On a throwing wheel's shaft, something has to keep the rotating stack from sliding sideways. The shaft is an 8 mm hexagon, 9.24 mm across its corners, and turns at up to 6,000 rpm. At each end there's a gap between the flat hub of a steel disc and a ball bearing, 27.9 mm from face to face.

We want 0.4 mm of that left free, so the bearings are never squeezed. At the bearing it may touch only the inner ring, which is 10.6 mm outside. The shield around that ring sits 0.4 mm deeper and ends at 13.4 mm, and the outer ring beyond it stands still. Side forces are slight. Two a year, one per end.

Aluminium tube, 12 mm outside with a 1.2 mm wall, needs only a saw cut. Its 9.6 mm bore slides over the hexagon's corners with 0.36 mm to spare, so it stays nearly concentric at speed, and at 3 g any imbalance is slight.

The wall overlaps the bearing's inner ring by 0.5 mm all round. Further out it faces the recessed shield, and at 12 mm it stays inside the 13.4 mm where the fixed ring begins.

The length is 27.5 mm, which leaves the 0.4 mm of float. Burrs would use that up or scrape the shield, so the pieces are tumbled after sawing.

CAD program (CadQuery, mm):

```python
"""Flywheel tube."""

import cadquery as cq

BEARING_FLANGE = 1.1
END_FLOAT = 0.4  # of each shaft between its bearings
TUBE_D, TUBE_WALL = 12, 1.2  # spacer tubes
CHEEK_Y = 68
FLYWHEEL_W = 32
INERTIA_T = 10
INERTIA_DISH = (64, 46, 3)  # across its rim, across its floor, deep
INERTIA_HUB = INERTIA_T - INERTIA_DISH[2]
FLYWHEEL_HEX_L = 2 * (CHEEK_Y - BEARING_FLANGE) - END_FLOAT
TUBE_L = {"Flywheel tube": (FLYWHEEL_HEX_L - END_FLOAT) / 2 - FLYWHEEL_W - INERTIA_HUB}


def make_spacer_tube(length):
    return (
        cq.Workplane("XY")
        .circle(TUBE_D / 2)
        .circle(TUBE_D / 2 - TUBE_WALL)
        .extrude(length)
    )


result = make_spacer_tube(TUBE_L["Flywheel tube"])
```
